The rear of a robot joint has to be closed against coolant mist and chips, and opened again for service. Heights z run along the joint's axis.

The housing's rim is round, Ø117, with a wall of 2.8 to 3.4. It is cut on a plane that crosses the axis at z = 46.5 and tilts 14.5°. On it lies a foam gasket, 2.5 thick, that seals best at 1.7 and takes a set if it is crushed further. Four posts on Ø96, at 45° to the tilt, end at z = 72.6 with M4 threads. Their cap screws have nylon sealing washers, 0.5 thick, under the heads. Wires and plugs below reach z = 66.

People work beside the arm and will touch this part; it carries no other load. Three per arm, 9,000 a year.

A thin shell at 9,000 a year suits die casting in A380, painted black. The side wall is 2.3 with 2° of draft, and the top edge is rounded to 5 for the people beside it. The edges of the grooves and the outer edge of the lip at the rim are still drawn sharp, the lip's down to 75° and up to 1.7 proud of the housing. They must be rounded by 0.3, by tumbling the trimmed castings before they are painted.

Four bosses stand on the posts, metal on metal, at z = 72.6. The screws therefore cannot crush the gasket: the rim's seat lies 1.7 above the housing's. Each screw head sinks into a recess with 2.5 of metal under it, and its washer keeps mist out of the hole.

Round the rim a lip laps 1 mm over the housing and keeps spray off the gasket. Its inside is 58.85 in radius, more than the cap's own skin of 58.5, so a band 8 high, which stands 1.8 to 2.6 proud of the tapering skin, runs round the edge to give it a wall. The lip's inside is drawn without draft, and the casting would shrink onto the die there. Before the die is cut, it must open by 1° from the gasket's seat down, which is 0.05 over its height of 2.8.

The top lies at z = 80 and is 4 thick, which leaves 2.5 under the seventeen grooves. A field of 30 × 92 stays plain.

CAD program (FreeCAD, mm):

```python
"""Large cap."""

import math

import FreeCAD as App
import Part
from FreeCAD import Vector

r = 58.5  # barrel
rim, top = 46.5, 80  # middle of the housing's slanted rim, cap's top
crown, lid = 5, 4  # cap's edge radius and top wall
bolt = 4
post_r, posts, upper_post = 48, (45, 135, 225, 315), 20
board = 51
SLANT = 14.5  # of the housings' rear rim
CAP_DRAFT = 2
BEAD_DRAFT = 0.7
CAP_WALL = 2.3
BEAD = 1.5
BEAD_HEIGHT = 7
CAP_LIP = 1
GASKET_SQUEEZED = 1.7
GROOVE_PITCH, GROOVE_WIDTH, GROOVE_DEPTH, GROOVES, NAME_PLATE = 6, 2.6, 1.5, 17, (30, 92)
BOARD_T = 1.6
CLEAR = 4.5
HEAD = 7


def tan(angle):
    return math.tan(math.radians(angle))


def ring_of(r, angles, z=0):
    return [Vector(r * math.cos(math.radians(angle)), r * math.sin(math.radians(angle)), z) for angle in angles]


def space_over_rim(above=0):
    """Everything over the slanted plane that lies this far above the rim."""
    box = Part.makeBox(300, 300, 150, Vector(-150, -150, above))
    box.Placement = App.Placement(Vector(0, 0, rim), App.Rotation(Vector(0, 1, 0), -SLANT)) * box.Placement
    return box


def round_top(shape, z, radius):
    return shape.makeFillet(radius, [e for e in shape.Edges if e.CenterOfMass.z > z - 0.01])


low = rim - r * tan(SLANT) - 3
boss_z = board + BOARD_T + upper_post
seat = boss_z + 2.5
ceiling = top - lid


def cap_skin():
    bead = Part.makeCone(
        r + BEAD + (rim - low) * tan(BEAD_DRAFT), r + BEAD - (top - rim) * tan(BEAD_DRAFT), top - low, Vector(0, 0, low)
    )
    bead = bead.cut(space_over_rim(BEAD_HEIGHT))
    bead = bead.makeChamfer(2.2, [e for e in bead.Edges if isinstance(e.Curve, Part.Ellipse)])
    skin = Part.makeCone(r, r - (top - low) * tan(CAP_DRAFT), top - low, Vector(0, 0, low))
    skin = round_top(skin, top, crown)
    return skin.fuse(bead).removeSplitter().common(space_over_rim(-CAP_LIP))


def cap_room():
    rebate = Part.makeCylinder(r + 0.35, top - low, Vector(0, 0, low)).cut(space_over_rim(GASKET_SQUEEZED))
    room = Part.makeCone(
        r - CAP_WALL, r - CAP_WALL - (ceiling - low) * tan(CAP_DRAFT), ceiling - low, Vector(0, 0, low)
    )
    room = round_top(room, ceiling, 1.5)
    for p in ring_of(post_r + 1, posts):
        room = room.cut(Part.makeCone(bolt + 3, bolt + 3.5, ceiling - boss_z, p + Vector(0, 0, boss_z)))
        room = room.cut(Part.makeCone(bolt + 3.1, bolt + 4.1, 1, p + Vector(0, 0, ceiling - 1)))
    return room.fuse(rebate).removeSplitter()


def cap_grooves():
    wide = GROOVE_WIDTH / 2
    narrow = wide - GROOVE_DEPTH / tan(80)
    grooves = []
    for i in range(GROOVES):
        x = (i - (GROOVES - 1) / 2) * GROOVE_PITCH
        profile = Part.makePolygon([
            Vector(x - wide, -r, top),
            Vector(x - narrow, -r, top - GROOVE_DEPTH),
            Vector(x + narrow, -r, top - GROOVE_DEPTH),
            Vector(x + wide, -r, top),
            Vector(x - wide, -r, top),
        ])
        grooves.append(Part.Face(profile).extrude(Vector(0, 2 * r, 0)))
    length, width = NAME_PLATE
    plate = Part.makeBox(
        length, width, 4 * GROOVE_DEPTH, Vector(-length / 2, -width / 2, top - 2 * GROOVE_DEPTH)
    )
    return Part.makeCompound(grooves).cut(plate)


cap = cap_skin().cut(cap_room())
cap = cap.cut(cap_grooves().Solids)
for p in ring_of(post_r, posts, seat):
    cap = cap.cut(Part.makeCone(HEAD / 2 + 0.3, HEAD / 2 + 0.7, top - seat, p))
    cap = cap.cut(Part.makeCone(CLEAR / 2, CLEAR / 2 + 0.2, 2.5, p - Vector(0, 0, 2.5)))

result = cap.removeSplitter()
Part.show(result)
```
